- Supports a carbon tube where an airplane's slim tail boom leaves its foam pod.
- Datum: the tube's axis.
- The tube is 8 x 8 mm and runs straight through. It ends in another support 74.5 mm further forward.
- Load: 5 N up or down at the tail, 421 mm behind that forward support. By leverage this part carries 5 × 421 / 74.5 = 28 N.
- Two servo leads must be threaded through after it is fixed to the tube, one on each side. Their plugs measure 7.8 x 2.6 mm in section.
- The foam body is at least 45 mm wide here and reaches 27 mm below the datum.
- Yearly need: 3,000.

Foam can't take 28 N from the corner of an 8 mm tube, so this plate has to spread it. On its 2 mm edge the load would still press with 28 / (36 × 2) = 0.39 MPa, too much for light foam. The glued faces do the work instead: the rear one has about 1,100 mm² and is sheared by only 0.025 MPa.

That sets the outline at 36 × 35 mm, which leaves more than 4 mm of foam at each side. The square hole is 8.25 mm, so the tube slides in with room for glue.

A slot 26 mm long and 4 mm high crosses the hole. On each side of the tube it passes one plug lying flat, and it takes little from the glued face. All of this is a flat outline, so I laser-cut it from 2 mm plywood, which needs no tool.

The part in build123d (millimetres):

```python
"""Boom former. Takes the tail's leverage from the backbone where the boom leaves the pod, and spreads it over the foam.

The backbone is the 8 mm tube. Its axis is at x = 0, y = 51, and y points up.
"""

from build123d import *

PLY = 2.0
SLOT_PLAY = 0.25  # what a laser-cut hole is larger than what is glued into it
SPAR = 8
TAIL_GROOVE = 4
BOOM_FORMER_HALF = 18
BOOM_FORMER_Z = (35, 70)
BOOM_FORMER_SLOT = 26
BACKBONE_Z = 51

with BuildPart() as former:
    with BuildSketch():
        with Locations((0, sum(BOOM_FORMER_Z) / 2)):
            RectangleRounded(2 * BOOM_FORMER_HALF, BOOM_FORMER_Z[1] - BOOM_FORMER_Z[0], 4)
        with Locations((0, BACKBONE_Z)):
            Rectangle(SPAR + SLOT_PLAY, SPAR + SLOT_PLAY, mode=Mode.SUBTRACT)
            SlotOverall(BOOM_FORMER_SLOT, TAIL_GROOVE, mode=Mode.SUBTRACT)  # a tail lead's JR plug passes on each side of the backbone
    extrude(amount=PLY)

result = former.part
```
